- Supports one side of a removable plastic liquid tank on a drone's frame.
- Below: the flat top of an aluminium beam with two M4 threads, 6 mm deep and 28 mm apart along it. Their line lies 11 mm from the beam's outer edge and 19 mm from its inner one.
- Above: a flat step in the polyethylene tank, 24 mm over the beam. It begins 33 mm ahead of the midpoint between the threads, and is flat from the beam's inner edge out to the threads' line.
- Load: up to 320 N downward, with vibration.
- The tank is lifted out and set back; nothing may catch or scratch it.
- Spray liquid runs over it.
- 800 a year.

This is a spacer that a soft tank rubs on, so the material matters more than the strength. Acetal is smooth, hardly swells when wet and doesn't corrode against the beam. A plain block at 800 a year is milled from bar in one setting.

The height is fixed at 24 mm. I make the block 24 mm wide and 50 mm long, so it ends 8 mm short of where the step begins. It overhangs the beam's outer edge by 1 mm. The tank bears on its inner half: 320 N over some 460 mm² is 0.7 MPa, low enough for polyethylene to bear without creeping much.

Both screw heads sink 10 mm deep, well below the tank. The 14 mm left under them suits an M4 × 20 screw, which then fills the beam's 6 mm of thread. The upright corners have a 4 mm radius. Sharp top edges and sharp mouths of the two screw holes would scratch the tank as it is set down. So the top edge has a 1 mm radius all round, and each mouth a 0.5 mm chamfer, both cut from above in the same setting. They cost some 80 mm² of bearing face, which the pressure above allows for.

The part in CadQuery (millimetres):

```python
"""Tank seat."""

import cadquery as cq

SEAT_L, SEAT_H = 50, 24
SEAT_ROUND, SEAT_MOUTH = 1, 0.5  # radius of the top edge and chamfer of the counterbores, so that nothing scratches the tank
SEAT_SCREWS = [(0, y) for y in (-14, 14)]


def make_tank_seat():
    return (
        cq.Workplane("XY")
        .box(24, SEAT_L, SEAT_H, centered=(True, True, False))
        .edges("|Z")
        .fillet(4)
        .faces(">Z")
        .edges()
        .fillet(SEAT_ROUND)
        .faces(">Z")
        .workplane(origin=(0, 0, SEAT_H))
        .pushPoints(SEAT_SCREWS)
        .cboreHole(4.5, 8, 10)
        # the counterbores
        .faces(">Z")
        .edges(cq.selectors.RadiusNthSelector(-1))
        .chamfer(SEAT_MOUTH)
    )


result = make_tank_seat()
```
